Beside each foot of a child's walking frame, a slider runs along a 10 mm rod and follows the ankle. The rod hangs 40 mm below a 25 mm side rail, parallel to it, and is held at both ends. This part is one of two facing pieces that grip rail and rod at each end. With four such places on a frame, 3,200 are needed a year. Rods end inside the grip, and may come from the front or from the rear. The rail has a 1.5 mm wall and 5.3 mm holes through both sides at its axis, which fix the position. Each place may take up to 35 mm along the rail, so that the slider keeps its travel. The ankle can pull with 150 N in any direction. The frame is washed often and used outdoors.

At 3,200 a year a mould pays, provided that one shape serves everywhere. So the half is symmetrical: a 2 mm web in the middle separates two rod seats, and the same piece fits front or rear, left or right, inside or outside.

It is glass-filled nylon, PA6-GF30, which stands up to washing. The wall is 3.5 mm, the length 30 mm, and the ends have 1° of draft. All seats open toward the split, so the tool needs no side cores for them.

Each half stops 0.2 mm short of the split plane. Two M5 bolts, 15 mm apart between rail and rod, therefore close the halves on rail and rod and not on each other. A 5 mm peg stands 2.5 mm into the rail seat and through the rail's wall. It keeps the clamp from sliding or turning. Along the rail, 150 N on two pegs is 3.8 MPa in shear. A sideways pull turns the clamp harder: it acts on the rod, 40 mm below the rail's axis, and the pegs hold 12.5 mm from that axis, so each takes 150 × 40 / (2 × 12.5) = 240 N, or 12 MPa. Glass-filled nylon bears that too, even when moist.

The model, in CadQuery:

```python
"""Guide clamp. Two of them grip the rail and the guide rod.

The origin lies on the rail's axis, in the split plane; x runs along the rail and y points up.
RAIL_Z, ROD_Z and GUIDE_BOLT_Z are heights above the floor.
"""

import cadquery as cq

SIDES = (-1, 1)
CLEAR = {5: 5.5, 6: 6.6, 8: 9}  # clearance holes, ISO 273 medium
TUBE_D = 25
RAIL_Z = 210
GUIDE_L = 30
ROD_Z = 170
ROD_D = 10
GUIDE_WALL, GUIDE_GAP, GUIDE_BOLT_Z, GUIDE_BOLT_PITCH, ROD_WEB, DRAFT = 3.5, 0.4, 186, 15, 2, 1
PEG_D = 5
PEG_L = 2.5

GUIDE_SEATS = [(0, TUBE_D), (ROD_Z - RAIL_Z, ROD_D)]


def guide_clamp_body():
    """The half's outside, with drafted ends; z is across the split."""
    body = cq.Workplane("YZ", origin=(-GUIDE_L, 0, 0))
    for y, d in GUIDE_SEATS:
        body = body.moveTo(y, 0).circle(d / 2 + GUIDE_WALL).extrude(2 * GUIDE_L)
    body = (
        body.moveTo((ROD_Z - RAIL_Z) / 2, 0)
        .rect(RAIL_Z - ROD_Z, GUIDE_GAP + 2 * GUIDE_WALL)
        .extrude(2 * GUIDE_L)
        .edges("|X")
        .filter(lambda e: abs(e.Center().z) > GUIDE_WALL)
        .fillet(1.5)
    )
    envelope = (
        cq.Workplane("XY", origin=(0, 0, GUIDE_GAP / 2))
        .rect(GUIDE_L, 6 * TUBE_D)
        .extrude(TUBE_D, taper=DRAFT)
    )
    return body.intersect(envelope)


half = guide_clamp_body().cut(
    cq.Workplane("YZ", origin=(-GUIDE_L, 0, 0)).circle(TUBE_D / 2).extrude(2 * GUIDE_L)
)
peg = cq.Solid.makeCone(
    PEG_D / 2 - 0.1, PEG_D / 2, PEG_L + 1, pnt=cq.Vector(0, 0, TUBE_D / 2 - PEG_L)
)
half = half.union(cq.Workplane(obj=peg))
for s in SIDES:  # the rod ends at a web in the middle
    half = half.cut(
        cq.Workplane("YZ", origin=(s * ROD_WEB / 2, ROD_Z - RAIL_Z, 0))
        .circle(ROD_D / 2)
        .extrude(s * GUIDE_L)
    )
half = half.cut(
    cq.Workplane("XY")
    .pushPoints([(s * GUIDE_BOLT_PITCH / 2, GUIDE_BOLT_Z - RAIL_Z) for s in SIDES])
    .circle(CLEAR[5] / 2)
    .extrude(TUBE_D)
)

result = half
```
